We need the side wall of an arm's hinge station on a folding aircraft. Two of them stand 33 mm apart between a lower and an upper plate, whose faces are 35 mm apart. Measure inboard from the arm's pivot and up from the lower plate. Both plates end 7.5 mm inboard of the pivot. An M3 pivot bolt crosses at height 4.5 mm. M2.5 screws come through both plates at 11 and 46.5 mm. A lock block spans the pair: its end reaches 4.8 mm into each cheek from 15.5 to 28.5 mm, between heights 33.5 and 35 mm, and an M2.5 screw enters it at 18.5 mm, height 31 mm. At proof thrust each cheek takes 200 N outward at the pivot and 200 N inward from the block. The plates leave 7.5 mm for its thickness. Every gram counts. We use 16,000 a year.

The two 200 N forces act at opposite heights, so the cheek works as a small truss between the plates. At 16,000 a year I die-cast it in A380, 5 mm thick, which leaves room for M2.5 threads in its edges.

Crossed braces, 1.9 mm wide at the faces, carry the shear, and the windows between them save mass. The outline has 2° of draft. Both plate seats are cast with 0.5 mm of stock and faced, so that they come out flat and 35 mm apart.

The pivot's eye has a radius of 5.3 mm and is reamed to 3.05 mm: 200 / (3.05 x 5) = 13 MPa. A milled notch takes the block's end and bears on its inner side: 200 / (4.8 x 1.5) = 28 MPa. The edge threads are 5.4 mm deep. Between its two lower screws the foot is arched.

The part in CadQuery (millimetres):

```python
"""Cheek. It lies in XY: x is 0 at the pivot and negative inboard, y is the height above the lower plate, and z is 0 in the middle of its thickness."""

import math
import cadquery as cq

PLATE_GAP = 35
PIVOT_UP = 4.5  # above the lower plate
M25, M25_CLEAR, M25_PITCH = 2.5, 2.7, 0.45
CHEEK_T = 5
CHEEK_SCREWS = (-46.5, -11)
CHEEK_DRAFT, CHEEK_STOCK = 2, 0.5  # both seats of the casting are faced
CHEEK_THREAD, CHEEK_DRILL = 5.4, 6.6
EYE_R = 5.3
CORNER_R = 1.1  # of the cheek's windows
CHEEK_BACK, CHEEK_WAIST, CHEEK_BOSS = -49.5, -46, 8.5
CHEEK_FRONT = [(-7.3, PLATE_GAP), (-6, 13.5)]
CHEEK_ARCH, CHEEK_HEEL = (-41.5, -16, 5), -7
TRUSS_X, TRUSS_Z, BRACE_W = (-43.3, -14.6), (7.2, 30.4), 1.9
CHEEK_SLOT = (3, 12, 27.5)  # width, from, to
CHEEK_PIP = (-6.7, 8.3, 3)
BLOCK_SCREW, BLOCK_BOSS_R = (-18.5, 31), 3.1
BAR_X = (-21.5, -15.5)
NUT_BAR_X = -28.5
TENON_LOW = 33.5
TENON_PLAY = 0.3
EYE_BORE = 3.05


def tan(angle):
    return math.tan(math.radians(angle))


CHEEK_HIGH = PLATE_GAP - CHEEK_BOSS
CHEEK_HOLLOW = [(CHEEK_BACK, CHEEK_HIGH, CORNER_R), (CHEEK_WAIST, CHEEK_HIGH - 2, CORNER_R), (CHEEK_WAIST, CHEEK_BOSS + 2, CORNER_R), (CHEEK_BACK, CHEEK_BOSS, CORNER_R)]
NOTCH_X = (NUT_BAR_X, BAR_X[1] + TENON_PLAY)


def on_eye(angle):
    """A point on the rim of the eye."""
    return EYE_R * math.cos(math.radians(angle)), PIVOT_UP + EYE_R * math.sin(math.radians(angle))


def cheek_outline():
    a, b, rise = CHEEK_ARCH
    low, top = -CHEEK_STOCK, PLATE_GAP + CHEEK_STOCK
    corners = [  # x, y, radius
        (*CHEEK_FRONT[1], CORNER_R), (CHEEK_FRONT[0][0], top, 0), (CHEEK_BACK, top, 0), *CHEEK_HOLLOW, (CHEEK_BACK, low, 0),
        (a, low, 0), (a, rise, 2), (b, rise, 2), (b, low, 0), (CHEEK_HEEL, low, 0),
    ]
    wire = (
        cq.Workplane("XY")
        .moveTo(*on_eye(-87))
        .threePointArc(on_eye(-13), on_eye(61))  # the eye
        .polyline([c[:2] for c in corners], includeCurrent=True)
        .close()
        .val()
    )
    sketch = cq.Sketch().face(wire)
    for x, y, radius in corners:
        if radius:
            sketch = sketch.reset().vertices(cq.selectors.NearestToPointSelector((x, y, 0))).fillet(radius)
    return sketch.reset()


def cheek_windows():
    """Four triangles between the crossed braces, the slot beside them, and the pip by the eye."""
    (x0, x1), (z0, z1) = TRUSS_X, TRUSS_Z
    run, rise = x1 - x0, z1 - z0
    slope = math.degrees(math.atan2(rise, run))
    truss = (
        cq.Sketch()
        .push([(x0 + run / 2, z0 + rise / 2)])
        .rect(run, rise)
        .rect(2 * run, BRACE_W, angle=slope, mode="s")
        .rect(2 * run, BRACE_W, angle=-slope, mode="s")
        .reset()
        .push([BLOCK_SCREW])
        .circle(BLOCK_BOSS_R, mode="s")
        .reset()
        .vertices()
        .fillet(CORNER_R)
        .reset()
    )
    slot = (
        cq.Sketch()
        .push([(CHEEK_SCREWS[1], sum(CHEEK_SLOT[1:]) / 2)])
        .rect(CHEEK_SLOT[0], CHEEK_SLOT[2] - CHEEK_SLOT[1])
        .reset()
        .vertices()
        .fillet(CORNER_R)
        .reset()
    )
    pip = cq.Sketch().push([CHEEK_PIP[:2]]).circle(CHEEK_PIP[2] / 2).reset()
    return truss, slot, pip


def cheek_casting():
    body = cq.Workplane("XY").placeSketch(cheek_outline()).extrude(CHEEK_T / 2, taper=CHEEK_DRAFT)
    windows = (
        cq.Workplane("XY", origin=(0, 0, -CHEEK_T / 2))
        .placeSketch(*cheek_windows())
        .extrude(CHEEK_T / 2, taper=2 * CHEEK_DRAFT)
    )
    return body.union(body.mirror("XY")).cut(windows).cut(windows.mirror("XY"))


def tapped(d, pitch, thread, drill):
    """A blind tapped hole from y = 0 down, with the drill's point."""
    core = (d - pitch) / 2
    return (
        cq.Workplane("XY")
        .polyline([(0, 0), (0, -drill - core * tan(31)), (core, -drill), (core, -thread), (d / 2, -thread), (d / 2, 0)])
        .close()
        .revolve(360, (0, 0, 0), (0, 1, 0))
    )


cheek = cheek_casting()

# the faced seats and the lock block's notch
for corner, width, height in (
    ((CHEEK_HEEL, 0), 2 * CHEEK_BACK, -2 * CHEEK_STOCK),
    ((0, PLATE_GAP), 2 * CHEEK_BACK, 2 * CHEEK_STOCK),
    ((NOTCH_X[0], TENON_LOW), NOTCH_X[1] - NOTCH_X[0], PLATE_GAP - TENON_LOW),
):
    cheek = cheek.cut(
        cq.Workplane("XY").moveTo(*corner).rect(width, height, centered=False).extrude(CHEEK_T, both=True)
    )

for at, d in (((0, PIVOT_UP), EYE_BORE), (BLOCK_SCREW, M25_CLEAR)):
    cheek = cheek.cut(cq.Workplane("XY").moveTo(*at).circle(d / 2).extrude(CHEEK_T, both=True))

screw = tapped(M25, M25_PITCH, CHEEK_THREAD, CHEEK_DRILL)  # M2.5 for the plates
for x in CHEEK_SCREWS:
    cheek = cheek.cut(screw.mirror("XZ").translate((x, 0, 0)))
    cheek = cheek.cut(screw.translate((x, PLATE_GAP, 0)))

result = cheek
```
